Three nested coil springs push on the end of a rod in a robot's balancer. This part passes their force to the rod. Datum: the rod's end face, with forward toward the springs.

- Rod: 50 mm across, with an M20 thread in its end. The springs push the part backward off the rod.
- Outer spring: 222 mm outside, 166 mm inside, ends at 0, up to 27 kN.
- Middle spring: 158 mm outside, 118 mm inside, ends 8 mm forward, up to 14 kN.
- Inner spring: 110 mm outside, 82 mm inside, ends 16 mm forward, up to 7 kN.
- All three must stay centred. Together they push with up to 47 kN.
- It travels 126 mm in a bore of 232 mm, with 39 mm free behind the datum, screw head included.
- Dry and enclosed. Make 1,500 a year.

The springs ask for three flat landings at set heights, each with something to centre the coil. A stepped disc gives both: steps of 163, 115 and 79 mm, each 3 mm under its spring's bore and 8 mm high. The 222 mm rim clears the bore by 5 mm all round.

The rod enters a 50.2 mm socket 24 mm deep, so it stays square. Since the force pulls the disc off the rod, an M20 screw through the floor carries all of it: 47 kN / 245 mm² = 192 MPa. The floor is 16 mm thick; shear round the 30 mm head is 47 kN / (π × 30 × 16) = 31 MPa. Sinking the head 8 mm keeps it 36 mm behind the datum.

The back tapers from 24 mm behind the datum to 14 mm at the rim, where bending is least. C45 is enough at these stresses. It is turned all over and blackened.

The part in OpenSCAD (millimetres):

```openscad
// Spring seat.

$fn = 240;

LEAD = 0.6;  // lead-in chamfer of bores, pilots and shaft ends
ROD_D = 50;

// three nested springs, 208 N/mm, 21 to 47 kN, each piloted on a step at both ends
SPRINGS = [  // [d, wire, step]
    [222, 28, 0],   // Outer
    [158, 20, 8],   // Middle
    [110, 14, 16],  // Inner
];
SPRING_STEPS = [for (coil = SPRINGS) [coil[0] / 2 - coil[1] - 1.5, coil[2]]];

// [r, z] or [r, z, chamfer]
SPRING_SEAT = [
    [11, -16, LEAD], [17, -16], [17, -24], [60, -24], [111, -14, 1], [111, 0, 1],
    for (s = SPRING_STEPS) each [[s[0], s[1]], [s[0], s[1] + 8, 1]],
    [ROD_D / 2 + 0.1, 24, LEAD], [ROD_D / 2 + 0.1, 0], [11, 0],
];

function xy(p) = [p[0], p[1]];

// the point at a distance from a towards b
function along(a, b, distance) = a + distance * (b - a) / norm(b - a);

module outline(points) {
    n = len(points);
    polygon([
        for (i = [0 : n - 1])
            let (
                p = xy(points[i]),
                before = xy(points[(i + n - 1) % n]),
                after = xy(points[(i + 1) % n]),
                size = points[i][2]
            )
            each len(points[i]) == 3
                ? [along(p, before, size), along(p, after, size)]
                : [p]
    ]);
}

module turned(profile) {
    rotate_extrude() outline(profile);
}

turned(SPRING_SEAT);
```
